An arm swings in horizontally, on a radius of about 1.5 m, to meet the tip of a winding shaft. Film rolls are then pushed from the shaft onto the arm. Your part is the arm's outer end. It is welded to a tube with 60 mm outside and 44 mm bore, and its tip stops 147 mm beyond the tube's end. The shaft ends in a pilot 25 mm in diameter and 25 mm long, in front of a 66 mm sleeve; your tip stays 3 mm short of that sleeve. The arm may arrive about 2 mm low, yet must end up in line with the shaft and stop there. Cores with a 76.2 mm bore must not catch, and up to 1,400 N rests on the part. Two a machine, 80 a year.

Since the arm arrives sideways, a socket can't slip over the pilot; only a fork that is open on one side can.

The slot is 25 mm deep and 25.5 mm wide, so it holds the pilot with 0.25 mm above and below. Its closed end is round and placed so that the pilot bottoms exactly when the two axes are in line, which also stops the swing. The slot is straight for only 5 mm beyond the centre, then flares by 20 degrees up and down. At the mouth it catches a pilot about 5 mm out of height and leads it in.

I turn the nose from solid S355, which welds to the tube, and chrome the arm afterwards. A 43.7 mm spigot, 40 mm long, centres it in the 44 mm bore. The body is 60 mm, flush with the tube. Over the last 50 mm it tapers to 54 mm, so a core coming off the shaft meets a gentle cone and not a step. The 1.5 mm chamfers leave room for the weld and break the tip's outer edge.

CAD program (FreeCAD, mm):

```python
"""Nose. Its flared fork swings over the pilot at the shaft's tip, which lines the arm up and stops it.

z = 0 is the spigot's inner end: the tube ends at z = 40, and the tip lies at z = 187. The fork opens toward +x.
NOSE_X (the tube's end) and SLEEVE_X (the sleeve's far end) are places along the shaft, measured from the middle of the film.
"""

from math import atan2, cos, radians, sin, tan
import FreeCAD as App
import Part
from FreeCAD import Vector

B6205_BORE = 25
SLEEVE_L = 65
SLEEVE_X = -795
PILOT_L = 25
SWING_D = 60
SWING_WALL = 8
NOSE_X, NOSE_SPIGOT, NOSE_TIP, NOSE_TAPER, FORK_W, FORK_LAND, FORK_FLARE = -1010, 40, 54, 50, B6205_BORE + 0.5, 5, 20
NOSE_L = SLEEVE_X - SLEEVE_L - 3 - NOSE_X

edge = 1.5
spigot_r = (SWING_D - 2 * SWING_WALL - 0.3) / 2
top = NOSE_SPIGOT + NOSE_L
taper = atan2((SWING_D - NOSE_TIP) / 2, NOSE_TAPER)

# The neck is a cone, so that no core catches on it
profile = Part.makePolygon([
    Vector(0, 0, 0),
    Vector(spigot_r - edge, 0, 0),
    Vector(spigot_r, 0, edge),
    Vector(spigot_r, 0, NOSE_SPIGOT),
    Vector(SWING_D / 2 - edge, 0, NOSE_SPIGOT),
    Vector(SWING_D / 2, 0, NOSE_SPIGOT + edge),
    Vector(SWING_D / 2, 0, top - NOSE_TAPER),
    Vector(NOSE_TIP / 2 + edge * sin(taper), 0, top - edge * cos(taper)),
    Vector(NOSE_TIP / 2 - edge, 0, top),
    Vector(0, 0, top),
    Vector(0, 0, 0),
])
nose = Part.Face(profile).revolve(Vector(0, 0, 0), Vector(0, 0, 1), 360)

mouth = FORK_W / 2 + (SWING_D - FORK_LAND) * tan(radians(FORK_FLARE))
seat_x = (FORK_W - B6205_BORE) / 2
sides = Part.makePolygon([
    Vector(seat_x, -FORK_W / 2, top),
    Vector(FORK_LAND, -FORK_W / 2, top),
    Vector(SWING_D, -mouth, top),
    Vector(SWING_D, mouth, top),
    Vector(FORK_LAND, FORK_W / 2, top),
    Vector(seat_x, FORK_W / 2, top),
])
seat = Part.Arc(
    Vector(seat_x, FORK_W / 2, top),
    Vector(seat_x - FORK_W / 2, 0, top),
    Vector(seat_x, -FORK_W / 2, top),
).toShape()
fork = Part.Face(Part.Wire(sides.Edges + [seat])).extrude(Vector(0, 0, -PILOT_L))

result = nose.cut(fork).removeSplitter()
Part.show(result)
```
